The tray stays on a cinema camera and drops with it onto a drone's tilt mount. Datum: the camera's front face on its centreline, x aft, in mm.

- Camera: 96 wide, with a flat base 88 wide between its chamfers, two 1/4-20 threads at x = 25 and 43, only 5.5 deep.
- Below: two 8 mm square cross bars at x = 12 and 57, each with M3 threads at y = ±8. Nothing may stand up under the camera.
- Mount: two 3 mm upright plates centred at y = ±24. Each has a tab, 10 long and 3 high, at x = 35 that must locate the tray.
- A stop against the camera's front is screwed on from below at x = -8, y = ±13, M3.
- Load: 85 N downward at x = 44.
- 150 a year.

Phenolic laminate won't scratch the camera and is cheap to route. The camera screws choose 4 mm: their countersinks are 2.45 mm deep, so 1.55 mm stays under the clamping force. A 3 mm sheet would leave about half a millimetre.

Strength follows easily. With 85 N midway between bars 45 mm apart, and 64 mm of width counted, 956 / (64 x 4² / 6) gives 6 MPa.

The bar screws are countersunk from above, so the camera sits flat; the camera screws are countersunk from below. Two slots, 3.2 mm wide, drop over the mount's tabs and place the tray before any screw goes in. The tabs, 3 mm high, stay below the camera.

The tray is 76 mm wide under the body and tapers to 50 mm at the nose, which runs 23 mm ahead of the camera to carry the stop. A 14 x 40 mm opening lightens the rear.

The model, in build123d:

```python
"""Camera tray. The camera's quick plate: it stays on the camera, with its two bars. It drops onto the tabs of the mount's upright plates,
and four screws through these plates into the bars' ends clamp it from the sides, so that the camera comes off with a straight driver and the tilt stays set.
The origin lies on the tray's underside, 77 mm aft of the camera's front face: x here is the brief's x less 77."""

from build123d import *

M3_CLEAR = 3.2
QUARTER_CLEAR = 6.6
M3_SINK = 6.7
QUARTER_SINK = 11.5
PLATE_T = 3
BAR_L = 45
BAR_SCREW_Y = 8
TRAY_T = 4
TRAY_BARS = (-65, -20)
TRAY_OUTLINE = [(-100, 25, 5), (-74, 38, 10), (10, 38, 8)]
TRAY_VENT = (-3, 14, 40, 4)
TRAY_TAB = (-42, 10, 3)
CAMERA_SCREWS = (-52, -34)
STOP_L = 16
STOP_SCREW_Y = 13
CAMERA_X = -77
TAB_PLAY = 0.2


def both(*points):
    """Each point of the right side, after its twin on the left."""
    return [(x, side * y) for x, y in points for side in (-1, 1)]


CHEEK_Y = BAR_L / 2 + PLATE_T
STOP_X = CAMERA_X - STOP_L / 2
FLIP = Rot(180, 0, 0)


def rounded(corners, plane=Plane.XY):
    """A polygon from corners (x, y, radius)."""
    with BuildSketch(plane) as sketch:
        Polygon(*[corner[:2] for corner in corners], align=None)
        for x, y, radius in corners:
            if radius:
                fillet(sketch.vertices().sort_by_distance((x, y, 0))[0], radius)
    return sketch.sketch


def symmetric(half):
    return rounded([(x, -y, r) for x, y, r in half] + half[::-1])


def window(x, length, width, radius):
    with BuildSketch() as sketch:
        with Locations((x, 0)):
            RectangleRounded(length, width, radius)
    return sketch.sketch


with BuildPart() as tray:
    extrude(symmetric(TRAY_OUTLINE), TRAY_T)
    extrude(window(*TRAY_VENT), TRAY_T, mode=Mode.SUBTRACT)
    with BuildSketch():
        with Locations(*both((TRAY_TAB[0], CHEEK_Y - PLATE_T / 2))):
            SlotCenterToCenter(TRAY_TAB[1] - 0.6, PLATE_T + TAB_PLAY)
    extrude(amount=TRAY_T, mode=Mode.SUBTRACT)
    with Locations(*[(x, y, TRAY_T) for x, y in both(*[(x, BAR_SCREW_Y) for x in TRAY_BARS])]):
        CounterSinkHole(M3_CLEAR / 2, M3_SINK / 2, counter_sink_angle=90)
    with Locations(*[Pos(x, 0) * FLIP for x in CAMERA_SCREWS]):
        CounterSinkHole(QUARTER_CLEAR / 2, QUARTER_SINK / 2, counter_sink_angle=90)
    with Locations(*both((STOP_X, STOP_SCREW_Y))):
        Hole(M3_CLEAR / 2)

result = tray.part
```
